Behind a dresser's doors runs a pull-out tray for 5 kg of clothes, and this is its front, which the hand grips directly because the shut doors leave only 18 mm ahead of the tray sides' shoulders. Heights are from the sides' lower edge: the sides are solid maple with level grain, 12 mm thick and 184 mm high, with outer faces 460 mm apart, and a 4 mm bottom lies at 21 mm. The open doors leave 508 mm of width, and the next tray hangs at 196 mm; a pull can reach about 150 N near the end of the travel, the room's air swings from dry to damp, and 400 fronts are needed a year.

With solid maple sides, the front is solid maple as well, grain level, so all of them grow in height together. It is sawn from an edge-glued board and routed.

It is 476 mm wide, 188 mm high and 15 mm thick. That leaves 3 mm to the doors and 8 mm under the next tray, enough for the few millimetres that the wood can swell.

The grip is a scoop in the top edge, 220 mm wide and 28 mm deep, for a whole hand. Its corners have a 25 mm radius, and the top edges are rounded to 4 mm on both faces.

The sides enter two slots 7 mm deep whose inner wall is undercut by 14 degrees, so the pull of about 75 N a side bears on wood as well as glue. The slots are open below and stop 11 mm under the top edge, where they stay out of sight. A groove 6 mm deep takes the bottom.

CAD program (OpenSCAD, mm):

```openscad
/* Lower tray front. */

$fn = 96;
eps = 0.01;

FIT = 0.2;  // room in a glued groove
SIDE_T = 12;
SIDE_INSET = 8;
BOTTOM_Z = 21;
BOTTOM_T = 4;
GROOVE = 6;
// a sliding dovetail with one flank, on the inner face
DOVETAIL_L = 7;
DOVETAIL_ANGLE = 14;
DOVETAIL_STOP = 12;
DOVETAIL_CUTTER = 10;
UNDERCUT = DOVETAIL_L * tan(DOVETAIL_ANGLE);
SLOT_W = SIDE_T + FIT - UNDERCUT;  // at its mouth
TRAY_W = 476;
TRAY_T = 15;
TRAY_EDGE_R = 4;
TRAY_H = 188;  // the front's height
SIDE_H = 184;  // the sides' height
SCOOP_W = 220;
SCOOP_FLAT = 140;
SCOOP_H = 28;
SCOOP_R = 25;
SIDE_X = TRAY_W / 2 - SIDE_INSET - SIDE_T / 2;  // the middle of a drawer's right side

// For the right side: a plain groove whose inner wall is undercut, both round at the top as the cutters leave them.
module dovetail_slot() {
    top = SIDE_H - DOVETAIL_STOP;
    tip = DOVETAIL_CUTTER / 2;
    inner = SIDE_X - (SIDE_T + FIT) / 2;

    // the undercut flank and its round end
    hull()
        for (z = [0, top])
            translate([inner + tip, eps, z])
                rotate([90, 0, 0])
                    cylinder(h = DOVETAIL_L + eps,
                             r1 = tip - UNDERCUT - eps * tan(DOVETAIL_ANGLE), r2 = tip);

    // the plain groove
    hull()
        for (z = [0, top])
            translate([inner + UNDERCUT + SLOT_W / 2, eps, z])
                rotate([90, 0, 0])
                    cylinder(h = DOVETAIL_L + eps, d = SLOT_W);
}

// The top line from right to left, as [centre, radius, direction of the outward normal];
// a negative radius makes a hollow arc.
function scoop_line() =
    let (
        slope = atan2(SCOOP_H, (SCOOP_W - SCOOP_FLAT) / 2),
        tangent = SCOOP_R * tan(slope / 2),
        steps = ceil($fn * slope / 360),
        shoulder = [SCOOP_W / 2 + tangent, TRAY_H - SCOOP_R],
        hollow = [SCOOP_FLAT / 2 - tangent, TRAY_H - SCOOP_H + SCOOP_R],
        half = [
            [[TRAY_W / 2, TRAY_H], 0, 90],
            for (i = [0 : steps]) [shoulder, SCOOP_R, 90 + slope * i / steps],
            for (i = [0 : steps]) [hollow, -SCOOP_R, 90 + slope * (1 - i / steps)]
        ]
    )
    concat(half, [
        for (i = [len(half) - 1 : -1 : 0])
            let (s = half[i]) [[-s[0][0], s[0][1]], s[1], 180 - s[2]]
    ]);

// The board, with both edges of its top line rounded.
module front() {
    line = scoop_line();
    step = 360 / $fn;

    // the rounded edge across the thickness, as [depth below the top line, y]
    edge = [
        for (a = [0 : step : 90])
            [TRAY_EDGE_R * (1 - sin(a)), TRAY_EDGE_R * cos(a) - TRAY_EDGE_R],
        for (a = [90 : step : 180])
            [TRAY_EDGE_R * (1 - sin(a)), TRAY_EDGE_R * cos(a) - TRAY_T + TRAY_EDGE_R]
    ];

    // each section runs over the top from back to front, then down to z = 0
    sections = [
        for (s = line)
            let (
                normal = [cos(s[2]), sin(s[2])],
                foot = s[0][0] + (s[1] - TRAY_EDGE_R) * normal[0]
            )
            concat(
                [for (e = edge)
                    let (p = s[0] + (s[1] - e[0]) * normal) [p[0], e[1], p[1]]],
                [[foot, -TRAY_T, 0], [foot, 0, 0]]
            )
    ];
    n = len(sections);
    m = len(edge) + 2;

    polyhedron(
        points = [for (section = sections) for (p = section) p],
        faces = concat(
            [[for (j = [m - 1 : -1 : 0]) j]],
            [for (i = [0 : n - 2]) for (j = [0 : m - 1])
                let (k = (j + 1) % m)
                [i * m + j, i * m + k, (i + 1) * m + k, (i + 1) * m + j]],
            [[for (j = [0 : m - 1]) (n - 1) * m + j]]
        ),
        convexity = 6
    );
}

module bottom_groove() {
    hull()
        for (x = [-SIDE_X, SIDE_X])
            translate([x, eps, BOTTOM_Z + (BOTTOM_T + FIT) / 2])
                rotate([90, 0, 0])
                    cylinder(h = GROOVE + eps, d = BOTTOM_T + FIT);
}

difference() {
    front();

    for (side = [0, 1])
        mirror([side, 0, 0])
            dovetail_slot();

    // the bottom's groove
    bottom_groove();
}
```
